A motor's rotor sits on a shaft in a robot joint and must stay against its collar. This nut holds it from the other end. Heights start at the rotor's end face.

1. The shaft has an M28 × 1 thread from 0 to 5.5.
2. The rotor's bore is 30 mm, with a 0.3 mm chamfer.
3. The rear bearing starts at 5.5. Its fixed cap, with a 34.4 mm hole, surrounds the nut from 3.5 to 5.5.
4. The nut turns with the shaft at 3,030 rpm and may touch neither bearing nor cap.
5. It is tightened from the bearing's side, before the bearing is fitted.
6. 15,000 are needed a year.
7. Retaining compound under the rotor carries the motor's torque and also locks the nut.

The cap's hole limits the outside. At 33 mm, the nut runs 0.7 mm clear of it all round and still overlaps the rotor's face beyond its 30 mm bore. A height of 5 mm leaves 0.5 mm to the bearing and gives nearly five turns of thread. Half a turn loose would use up that 0.5 mm, so the retaining compound must wet the nut's thread too.

There is no room for a hexagon, so a 3 mm slot, 1.2 mm deep, is milled across the free face for a two-pronged key. It gives two notches in one pass.

The nut only has to keep the rotor in place, so 7075 aluminium is strong enough, and at about 3 g it adds next to nothing to the spinning mass. It is turned from tube, which wastes less than bar for a ring with a wall this thin.

CAD program (build123d, mm):

```python
"""Large rotor nut."""

from types import SimpleNamespace as Sizes
from build123d import *

EDGE = 0.3  # broken edge
PLAY = 0.04  # of a pilot, on the diameter


def coupling(radius):
    return Sizes(radius=radius, screw=radius - 6.5, ridge=radius - 10, waist=radius - 12, neck=radius - 12.5, pilot=radius - 15.5, bore=radius - 18.5)


MAIN = coupling(58)
LARGE = Sizes(
    name="Large", radius=MAIN.radius, wall=3.5, end=-62, port=63, blend=8,
    rim_z=39, rim_slope=21, lid_z=64, lid_slope=7, lid_r=54, lid_edge=5,
    gear=25, gear_d=110, gear_pcd=102, screw=4, screws=12, thread=7.2, ring_t=11.5,
    spline_z=-58, spline_d=85, spline_t=10, spline_pcd=77, pitch_d=64, race_d=88, inner_w=18, outer_w=16, brim_t=3, web=4,
    shaft_d=25, shaft_bore=20, bearing="6805", bearing_d=37, bearing_w=7, bearing_split=28.8, rotor_bore=30, nut_m=28, nut_t=5,
    stator_d=85, gap_d=63, stack=18, winding=5.5, tube_d=19, tube_bore=15, tube_seat=10, preload_t=0.5, puller_pcd=36, shield_web=2.3,
    catch_r=35, star_root=9, friction_d=35, wave_t=0.4, clip_t=1.2, clip_groove=23.9, clip_b=3, clip_lug=4.4,
    post_r=48.5, posts={45: 10, 135: 6, 225: 6, 315: 10}, dowels=(54, 216), spoke=16, board_d=105, board_bore=35, grommet=19, grip=3.6,
    catch_at=200, leads_at=110, flats_at=120, reader_at=270,
    plug_h=16.5, sockets={"J1": (42, 22), "J2": (42, 338), "J3": (45, 90), "J4": (33.5, 245), "J5": (33.5, 297), "J6": (46, 178), "J7": (30, 25), "J8": (32, 340), "J9": (42, 155)})
WRIST = Sizes(
    name="Wrist", radius=38.5, wall=3, end=-47.5, port=42.7, blend=6,
    rim_z=24.5, rim_slope=23, lid_z=58, lid_slope=0, lid_r=35.5, lid_edge=6,
    gear=14, gear_d=70, gear_pcd=64, screw=3, screws=8, thread=6.5, ring_t=10.5,
    spline_z=-46.5, spline_d=50, spline_t=6, spline_pcd=44, pitch_d=35.6, race_d=52, inner_w=13.5, outer_w=12, brim_t=2.5, web=3.5,
    shaft_d=17, shaft_bore=13, bearing="6803", bearing_d=26, bearing_w=5, bearing_split=19.9, rotor_bore=21, nut_m=20, nut_t=3.5,
    stator_d=50, gap_d=35, stack=14, winding=4, tube_d=12, tube_bore=9.5, tube_seat=6.5, preload_t=0.4, puller_pcd=21.5, shield_web=2,
    catch_r=22.5, star_root=6, friction_d=24, wave_t=0.2, clip_t=1, clip_groove=16.2, clip_b=2.3, clip_lug=3.8,
    post_r=29.5, posts={60: 10, 180: 10, 300: 10}, dowels=(47, 193), spoke=6, board_d=68, board_bore=26, grommet=10, grip=2.8,
    catch_at=215, leads_at=120, flats_at=260, reader_at=120,
    plug_h=10, sockets={"J1": (28.5, 277), "J2": (28.5, 326), "J3": (28.5, 90), "J4": (28.5, 141), "J5": (28, 33), "J6": (29, 247), "J7": (19.5, 251), "J8": (20.5, 348)})
STACK_Z, FRONT_Z = -15, -20  # stator's shoulder; motor side of the front bearing
MAGNET_OUT = 2
SEAL_W = 4
LIP = 1.5
WAVE_H = 3
SHIELD_T = 8
SHIELD_RECESS = 2
BOARD_POST = 10
CARRIER_POST = 15
BOARD_T = 1.6
STAR_T = 1.5
FRICTION_T = 1
LINING_T = 1
FLAT_DEPTH = 1
STAR_PAST = 1.6
STAR_LIFT = WAVE_H + FRICTION_T + LINING_T
ROD_OFF = 3.4  # the solenoid's rod bears on the pin's outer edge, 0.8 clear of the star's tips
TRACK_H, RING_HUB, RING_W, HUB_WALL, READ_GAP = 3, 3, 4.5, 3, 0.5  # both rings are read on their rims, so the standoffs' heights do not enter the gaps
READER_REACH = 6
ENCODER_WALL = 4.5
HUB_DROP = 2.5
RING_SPACE = 1
RING_T = TRACK_H + RING_HUB
READER_H = HUB_DROP + RING_T + RING_SPACE + TRACK_H
NUT_SLOT = 3
NUT_SLOT_H = 1.2
for j in (LARGE, WRIST):  # the stack, from the output to the lid
    j.race_z = j.spline_z + j.spline_t
    j.seat_z = j.race_z + j.inner_w + 1 + j.brim_t
    j.outer_z = j.seat_z - j.brim_t - j.outer_w
    j.gear_seat = j.gear_d + PLAY  # F7: the gear can follow its cam by 0.03 or more
    j.hub_z = j.spline_z - SEAL_W - 1 - j.tube_seat
    j.nose_d, j.nose_z, j.cam_z = j.shaft_d - 1, j.spline_z - SEAL_W - 0.5, j.race_z + 4
    j.floor_z = STACK_Z - j.winding - 1
    j.spring_z = FRONT_Z - j.bearing_w - WAVE_H
    j.seal_z = j.spring_z - LIP - SEAL_W
    j.lip_d = j.shaft_d + 5
    j.nut_z = STACK_Z + j.stack + MAGNET_OUT
    j.rear_z = j.nut_z + j.nut_t + 0.5
    j.deck_z = j.rear_z + j.bearing_w + LIP + SHIELD_RECESS  # top of the end shield
    j.sleeve_z, j.sleeve_r = j.deck_z - SHIELD_T, j.stator_d / 2 + j.wall
    j.star_z, j.star_r, j.solenoid_r = j.deck_z + STAR_LIFT, j.catch_r + STAR_PAST, j.catch_r + ROD_OFF
    j.clip_z = j.star_z + STAR_T + LINING_T + FRICTION_T
    j.flat_r, j.flat_z = j.shaft_d / 2 - FLAT_DEPTH, j.deck_z + WAVE_H - 1
    j.board_z = j.deck_z + BOARD_POST
    j.plug_z = j.board_z + BOARD_T + j.plug_h
    j.carrier_z = j.board_z + BOARD_T + CARRIER_POST
    j.motor_ring_z, j.motor_ring_r = j.carrier_z - READER_H - RING_HUB, j.nose_d / 2 + RING_W
    j.hub_r, j.reader_r = j.tube_d / 2 + HUB_WALL, j.motor_ring_r + READ_GAP + READER_REACH
    j.encoder_d = 2 * (j.hub_r + READ_GAP + ENCODER_WALL)
    j.encoder_pcd = j.encoder_d - ENCODER_WALL
DOWN = (Align.CENTER, Align.CENTER, Align.MAX)


def outline(*points, on=Plane.XZ):
    with BuildSketch(on) as sketch:
        with BuildLine():
            Polyline(*points, close=True)
        make_face()
    return sketch.sketch


LARGE.leads = {"J1": 55, "J2": 34, "J3": 75, "J4": 40, "J5": 35, "J6": 30, "J7": 50, "J8": 40, "J9": 55}
WRIST.leads = {"J1": 42, "J2": 33, "J3": 65, "J4": 30, "J5": 62, "J6": 30, "J7": 38, "J8": 35}
j = LARGE

bore, r = j.nut_m / 2, j.nut_m / 2 + 2.5
with BuildPart() as nut:
    revolve(outline((bore + EDGE, 0), (r - EDGE, 0), (r, EDGE), (r, j.nut_t), (bore, j.nut_t), (bore, EDGE)), Axis.Z)
    with Locations((0, 0, j.nut_t)):
        Box(3 * r, NUT_SLOT, NUT_SLOT_H, align=DOWN, mode=Mode.SUBTRACT)

result = nut.part
```
